Inside a covered linear module, this part links four guide blocks and a ball nut to a plate outside. Heights are from the module's back, other places from the part's centre. The blocks' tops are 36 high, at ±37 along and ±52.5 across, with M5 threads on 32 x 32. The nut's bracket is 59 high, with M5 threads at 17 and 32 along, ±26 across; the nut is 62 wide and 58 high. A fixed cover has its edges at ±58, 68 high, and its crown at 77. Side walls stand at ±75, 57 high; on the one at +75 lies a 1.2 mm strip reaching in to 63. The plate outside needs M6 threads at 0 and ±36 along, ±67 across, and 6 mm dowels at (11, 67) and (-11, -67). Above the cover's edge, 50 mm each way along is free. It carries 30 kg centred 175 mm from the module's back, which stands upright, and 675 N of thrust, triple at peak. Thirty a year.

The load has to get round a cover that never moves, so the section is a deck under the cover with two wings that rise beside its edges. The deck's top is at 67, 1 mm below the edges. The wings stand from 59 to 75 across and end at 81, clear of the crown. Two lanes reach down to the blocks, with a 64 mm wide tunnel between them for the nut.

It is milled from 6061-T6 and anodised. The lanes are 124 mm long and reach past the screws of both blocks on each rail. The wings are cut back to 90 mm, since only 50 mm each way is free there.

One side is grooved from 54 to 59 high to let the strip pass. The outer block screws therefore seat at 46, so their heads end at 51, below the groove. The inner ones seat at 60. All are reached through 9 mm bores from above. At rest the weight's moment puts about 220 N on each block.

The model, in CadQuery:

```python
"""X carriage."""

import cadquery as cq

PITCH = {6: 1}
CLEAR = {5: 5.5}
DOWEL_L = {6: 16}
TIGHT = -0.02
BED = 8
WALL_FOOT = 9
BLOCK_H = 28
BLOCK_X = 37
DECK_UNDER = 59
DECK_TOP = 67
WING_TOP = 81
LANE_Z = BED + BLOCK_H
BRACKET_X = 10
BRACKET_SCREW_X = (7, 22)
RAIL_SCREW = 5
RAIL_HOLES = 32
HALF = 84
RAIL_Y = 52.5
TUNNEL = 32
WING = (59, 75)
WING_SCREWS = ((-36, 0, 36), 67)
LANE_L = 124
WING_L = 90
WING_DOWEL = 11
STRIP_IN = 63
STRIP_GROOVE = 5
DEEP_SEAT = 46
INNER_SEAT = 60
DEEP_BORE = 9


def corners(a, b):
    return [(i * a / 2, j * b / 2) for i in (-1, 1) for j in (-1, 1)]


def bosses(points, z, d, length):
    return cq.Workplane("XY", origin=(0, 0, z)).pushPoints(points).circle(d / 2).extrude(length)


def tapped(body, points, z, d, depth):
    """Blind threads, drilled two and a half pitches deeper."""
    drill = round(d - PITCH[d], 1)
    return body.cut(bosses(points, z, d, -depth)).cut(bosses(points, z, drill, -(depth + 2.5 * PITCH[d])))


def mirrored(half):
    return half + [(-a, b) for a, b in reversed(half)]


bracket_screws = [(BRACKET_X + x, s * (TUNNEL - 6)) for x in BRACKET_SCREW_X for s in (-1, 1)]
block_screws = [(x + a, y + b) for x, y in corners(2 * BLOCK_X, 2 * RAIL_Y) for a, b in corners(RAIL_HOLES, RAIL_HOLES)]
wing_screws = [(x, s * WING_SCREWS[1]) for x in WING_SCREWS[0] for s in (-1, 1)]
wing_dowels = [(s * WING_DOWEL, s * sum(WING) / 2) for s in (-1, 1)]


def carriage():
    """Two lanes on the guide blocks, a tunnel over the screw, and wings that reach round the cover."""
    inner, outer = WING
    side = HALF - WALL_FOOT - 1
    half = [
        (TUNNEL, DECK_UNDER),
        (TUNNEL, LANE_Z),
        (side, LANE_Z),
        (side, DECK_UNDER),
        (outer, DECK_UNDER),
        (outer, WING_TOP),
        (inner, WING_TOP),
        (inner, DECK_TOP),
    ]
    body = cq.Workplane("YZ").polyline(mirrored(half)).close().extrude(max(LANE_L, WING_L) / 2, both=True)
    body = body.cut(bosses(block_screws, LANE_Z, CLEAR[RAIL_SCREW], WING_TOP))
    body = body.cut(bosses(bracket_screws, DECK_UNDER, CLEAR[5], WING_TOP))
    body = tapped(body, wing_screws, WING_TOP, 6, 13)
    return body.cut(bosses(wing_dowels, WING_TOP, 6 + TIGHT, -(DOWEL_L[6] / 2 + 1)))


saddle = carriage()

# short wings: above the cover's edge only 50 mm each way is free
wing_end_x = (WING_L / 2 + LANE_L) / 2
saddle = saddle.cut(
    cq.Workplane("XY", origin=(0, 0, DECK_TOP))
    .pushPoints([(-wing_end_x, 0), (wing_end_x, 0)])
    .rect(LANE_L - WING_L / 2, 2 * HALF)
    .extrude(WING_TOP - DECK_TOP)
)

outer_screws = [(x, y) for x, y in block_screws if abs(y) > RAIL_Y]
inner_screws = [(x, y) for x, y in block_screws if abs(y) < RAIL_Y]
saddle = saddle.cut(bosses(outer_screws, DEEP_SEAT, DEEP_BORE, WING_TOP))
saddle = saddle.cut(bosses(inner_screws, INNER_SEAT, DEEP_BORE, WING_TOP))

# the scale strip runs in this groove
saddle = saddle.cut(
    cq.Workplane("XY", origin=(0, STRIP_IN - 1, DECK_UNDER - STRIP_GROOVE))
    .box(2 * LANE_L, HALF - STRIP_IN + 1, STRIP_GROOVE, centered=(True, False, False))
)

result = saddle
```
